This piece carries a servo motor on its gearbox and holds the front bearing, shaft seal and brake. Datum: mounting face, z to the rear, angles seen from the rear.

- Gearbox: 110 mm pilot bore, four M8 on a 130 circle at 45°.
- Seal: 45 outside, 7 wide, from z = 9.5.
- Bearing 6205, 52 outside, z = 19 to 34. Its outer ring centres the brake and must be clamped by it.
- Brake: front face at z = 32, four M5 threads on a 62 circle at 0°, screws entering from the front.
- Brake housing: face at z = 10, 102 bore, its mouth recessed to 104.6 across and 0.8 deep for a 1 mm O-ring, which seals against this piece's rear face. M5 screws at radius 60.5, 20.5°, and radius 62.5, 58.7°, four each; 3 mm dowel 59 below the axis.

The bearing brings 768 N radially and 250 N axially, the brake 22 N m, the motor 18 N m. Gearbox oil wets the front; IP65. We need 5,000 a year.

At 5,000 a year a die pays, so I cast it in A380 and machine only the seats, faces and holes. The dish round the seal stays as cast.

The flange is 10 mm thick and 126 square. Its rear is recessed to a 7 mm web, with bosses left at the screws, so that the casting is less likely to go porous. The bearing hub stands behind a dish wall of 4 mm, tied to the rim by four 3 mm ribs.

The hub ends at z = 31.8, 0.2 short of the brake's face. The brake screws therefore clamp the bearing ring and not the hub, and the ring stands out far enough to centre the brake. The seat is 12.8 long, so 768 N presses on it with 768/(52 × 12.8) = 1.2 MPa. A 2.5 mm wall with a 41 mm opening parts seal and bearing and takes the axial load toward the gearbox; toward the rear, the brake and its four screws hold the ring.

The brake screws' seats are spot-faced at z = 10.5, with room for a 1 mm sealing washer under each head against the oil.

The part in CadQuery (millimetres):

```python
"""Flange shield."""

import math
import cadquery as cq

FRAME = 126
HALF = FRAME / 2
CROWN_R = 400  # the sides of flange and brake housing
CORNER_R = 22
STOCK = 0.6  # on the machined faces of the die castings
LEAD_IN = 0.5
CORE_DRAFT = 1.5  # degrees, inside
PLAY = 0.06  # in the registers, taken off the spigot
FLANGE_L = 10
REGISTER_D, REGISTER_L = 102, 3
DOWEL_D = 3
FRONT_DOWEL = (0, -59)
DOWEL_EASY, DOWEL_REAM = 0.03, 0.2  # the hole against the pin, and the reamer's stock
DOWEL_DEEP, DOWEL_DRILLED = 4.2, 4.8
CLEAR = {3: 3.4, 4: 4.5, 5: 5.5}
SPOT_D, SPOT_DEEP = 9.5, 4.5
LONG_R = 62.5
LONG_ANGLE = 58.7
SHORT_R = 60.5
SHORT_ANGLE = 20.5
BRAKE_SCREW_R = 31
BRAKE_SCREW_SEAT = 9.5
SPIGOT_D, SPIGOT_L = 110, 3.5  # IEC 60072 FF130, j6
BOLT_R, BOLT_D, BOLT_SINK = 65, 9, 11.4
FLANGE_DRAFT = 2
RECESS_DRAFT = 5
DISH_RIM_R, DISH_STEP_R, DISH_FLOOR_R = 52.7, 45, 42
DISH_STEP_Z, DISH_Z = -1, 2.5
DISH_WALL = 4
NOSE_R, NOSE_MOUTH_R, NOSE_Z = 26, 24, 1.2  # the rim round the seal
SEAL_OD, SEAL_W, Z_SEAL = 45, 7, 9.5
FRONT_BEARING, Z_FRONT_BEARING = (25, 52, 15), 19  # 6205
HUB_R, BOSS_D, BOSS_DRAFT, RIB_T = 29.5, 14, 3, 3
FLANGE_ROOM_R, FLANGE_LAND_R, FLANGE_WEB, FLANGE_RIM, FLANGE_BOSS_D = 48.6, 53, 7, 3.4, 9  # the rear face is recessed
Z_BRAKE = Z_FRONT_BEARING + FRONT_BEARING[2]
BRAKE_PILOT = 2  # the bearing's outer ring stands out of the hub and centres the brake body
HUB_END = Z_BRAKE - BRAKE_PILOT - 0.2  # short of the brake body, which so clamps that ring
SEAL_STOP_D = 41  # the wall between seal and bearing
BONDED_SEAL = (5.7, 9, 1)  # under the head of each brake screw
BRAKE_SPOT_DEEP = BRAKE_SCREW_SEAT + BONDED_SEAL[2]


def tan(degrees):
    return math.tan(math.radians(degrees))


def polar(r, angle):
    return r * math.cos(math.radians(angle)), r * math.sin(math.radians(angle))


def circle_of(r, angle, count=4):
    return [polar(r, angle + 360 / count * k) for k in range(count)]


def turned(*points):
    """The solid of revolution, from (radius, z)."""
    return cq.Workplane("XZ").polyline(points).close().revolve(360, (0, 0, 0), (0, 1, 0))


def bored(points):
    """All that lies inside a lathe contour."""
    return turned((0, points[0][1]), *points, (0, points[-1][1]))


def turned_off(points, beyond):
    """All that lies outside a lathe contour, out to the z beyond it."""
    return turned((points[0][0], beyond), *points, (FRAME, points[-1][1]), (FRAME, beyond))


def drill_point(d, angle=140):
    return d / 2 / tan(angle / 2)


def dowel_hole(d=DOWEL_D):
    """Reamed, from z = 0 down."""
    r, core = (d + DOWEL_EASY) / 2, (d - DOWEL_REAM) / 2
    return turned((0, 0), (r + 0.3, 0), (r, -0.3), (r, -DOWEL_DEEP), (core, -DOWEL_DEEP), (core, -DOWEL_DRILLED),
                  (0, -DOWEL_DRILLED - drill_point(2 * core)))


def spigot(d, inside, z, way, length=REGISTER_L):
    """The lathe contour of a spigot that stands on the face at z, from its bore outward."""
    r, tip = (d - PLAY) / 2, z + way * length
    return [(inside, tip), (r - LEAD_IN, tip), (r, tip - way * LEAD_IN), (r, z)]


def crowned_square(inset=0):
    side = (CROWN_R - HALF) / 2
    corner = math.sqrt((CROWN_R - inset) ** 2 / 2 - side**2) - side
    points = circle_of(corner * math.sqrt(2), 45)
    section = cq.Sketch()
    for a, top, b in zip(points, circle_of(HALF - inset, 90), points[1:] + points[:1]):
        section = section.arc(a, top, b)
    return section.assemble().vertices().fillet(CORNER_R - inset).reset()


FLANGE_FRONT = [(DISH_RIM_R - 2, -SPIGOT_L), (SPIGOT_D / 2 - LEAD_IN, -SPIGOT_L), (SPIGOT_D / 2, LEAD_IN - SPIGOT_L), (SPIGOT_D / 2, 0)]
FLANGE_REAR = spigot(REGISTER_D, FLANGE_ROOM_R - 1, FLANGE_L, 1)
SEAL_BORE = [(NOSE_MOUTH_R, NOSE_Z), (SEAL_OD / 2, NOSE_Z + 3), (SEAL_OD / 2, Z_SEAL + SEAL_W)]
FLANGE_BORE = [(FRONT_BEARING[1] / 2 + LEAD_IN, HUB_END), (FRONT_BEARING[1] / 2, HUB_END - LEAD_IN), (FRONT_BEARING[1] / 2, Z_FRONT_BEARING),
               (SEAL_STOP_D / 2, Z_FRONT_BEARING), (SEAL_STOP_D / 2, Z_SEAL)]
FLANGE_CORE_Z = Z_SEAL + SEAL_W - STOCK  # where the die's two cores meet
FLANGE_SCREWS, BRAKE_SCREWS = circle_of(LONG_R, LONG_ANGLE) + circle_of(SHORT_R, SHORT_ANGLE), circle_of(BRAKE_SCREW_R, 0)


def flange_recess():
    """Drawn on its floor, where the land and the bosses are widest."""
    depth = FLANGE_L + STOCK - FLANGE_WEB
    spread = depth * tan(RECESS_DRAFT)
    floor = cq.Workplane("XY", origin=(0, 0, FLANGE_WEB))
    recess = floor.placeSketch(crowned_square(FLANGE_RIM + spread)).extrude(depth, taper=-RECESS_DRAFT)
    recess = recess.cut(floor.circle(FLANGE_LAND_R + spread).extrude(depth, taper=RECESS_DRAFT))
    for r, angle, d in (LONG_R, LONG_ANGLE, FLANGE_BOSS_D), (SHORT_R, SHORT_ANGLE, FLANGE_BOSS_D), (-FRONT_DOWEL[1], 0, DOWEL_D + 3):
        bosses = (
            cq.Workplane("XY", origin=(0, 0, FLANGE_WEB))
            .polarArray(r + d / 2, angle, 360, 4)
            .slot2D(2 * (d + spread), d + 2 * spread)
            .extrude(depth, taper=RECESS_DRAFT)
        )
        recess = recess.cut(bosses)
    return recess


def flange_ribs():
    """From the hub to the rim, behind the dish."""
    return (
        cq.Workplane("XY")
        .polarArray((HUB_R + FLANGE_ROOM_R) / 2, 45, 360, 4)
        .rect(FLANGE_ROOM_R - HUB_R + 3, RIB_T)
        .extrude(FLANGE_L, taper=CORE_DRAFT)
        .cut(bored([(DISH_STEP_R + 1, 0), (DISH_FLOOR_R, DISH_Z + 1)]))
    )


def flange_dish():
    """Spigot, dish, seal rim, bearing hub and register."""
    floor, end, lip = DISH_Z + DISH_WALL, HUB_END + STOCK, FLANGE_L + REGISTER_L + STOCK
    seal, seat, back = SEAL_OD / 2 - STOCK, FRONT_BEARING[1] / 2 - STOCK, FLANGE_L + STOCK
    stop = SEAL_STOP_D / 2 - STOCK
    bore = [(seal - 0.15, FLANGE_CORE_Z), (stop, FLANGE_CORE_Z), (stop + 0.2, Z_FRONT_BEARING + STOCK), (seat - 0.2, Z_FRONT_BEARING + STOCK), (seat + 0.2, end)]
    rim = DISH_RIM_R + STOCK * (DISH_RIM_R - DISH_STEP_R) / (SPIGOT_L + DISH_STEP_Z)
    brow, gutter = (DISH_FLOOR_R + 1, floor), (FLANGE_ROOM_R - 0.4, 0)
    points = [(SPIGOT_D / 2 + STOCK + 0.2, -STOCK), (SPIGOT_D / 2 + STOCK, -SPIGOT_L - STOCK), (rim, -SPIGOT_L - STOCK),
              (DISH_STEP_R, DISH_STEP_Z), (DISH_FLOOR_R, DISH_Z), (NOSE_R, DISH_Z), (NOSE_R - 0.7, NOSE_Z), (seal + 0.3, NOSE_Z), *bore,
              (HUB_R - 0.7, end), (HUB_R, floor), brow, gutter, (FLANGE_ROOM_R, lip),
              (REGISTER_D / 2 + STOCK, lip), (REGISTER_D / 2 + STOCK + 0.2, back)]
    dish = cq.Sketch().polygon([*points, points[0]])
    blends = {(DISH_STEP_R, DISH_STEP_Z): 5, (DISH_FLOOR_R, DISH_Z): 1.5, (NOSE_R - 0.7, NOSE_Z): 0.8, (HUB_R, floor): 1, brow: 3, gutter: 1.2}
    for (r, z), radius in blends.items():
        dish = dish.vertices(cq.selectors.NearestToPointSelector((r, z, 0))).fillet(radius).reset()
    return cq.Workplane("XZ").placeSketch(dish).revolve(360, (0, 0, 0), (0, 1, 0))


def flange_casting():
    floor, end = DISH_Z + DISH_WALL, HUB_END + STOCK
    bosses = (
        cq.Workplane("XY", origin=(0, 0, floor - 1))
        .pushPoints(BRAKE_SCREWS)
        .circle(BOSS_D / 2)
        .extrude(end - floor + 1, taper=BOSS_DRAFT)
    )
    return (
        cq.Workplane("XY", origin=(0, 0, -STOCK))
        .placeSketch(crowned_square())
        .extrude(FLANGE_L + 2 * STOCK, taper=FLANGE_DRAFT)
        .cut(cq.Workplane("XY").circle(FLANGE_ROOM_R + 2).extrude(2 * FLANGE_L, both=True))
        .union(flange_dish())
        .union(bosses)
        .union(flange_ribs())
        .cut(flange_recess())
    )


shield = (
    flange_casting()
    .cut(turned_off(FLANGE_FRONT, -2 * SPIGOT_L))
    .cut(turned_off(FLANGE_REAR, Z_FRONT_BEARING))
    .cut(cq.Workplane("XY", origin=(0, 0, HUB_END)).circle(HALF).extrude(FLANGE_L))
    .cut(bored(FLANGE_BORE))
    .cut(bored(SEAL_BORE))
)

# the screw holes, from the front: x and y change places on this plane
shield = (
    shield.copyWorkplane(cq.Workplane("YX"))
    .pushPoints(circle_of(BOLT_R, 45))
    .cskHole(BOLT_D, BOLT_SINK, 90)
    .pushPoints([(y, x) for x, y in FLANGE_SCREWS])
    .cboreHole(CLEAR[5], SPOT_D, SPOT_DEEP)
    .pushPoints([(y, x) for x, y in BRAKE_SCREWS])
    .cboreHole(CLEAR[5], SPOT_D, BRAKE_SPOT_DEEP)
)

result = shield.cut(dowel_hole().translate((*FRONT_DOWEL, FLANGE_L)))
```
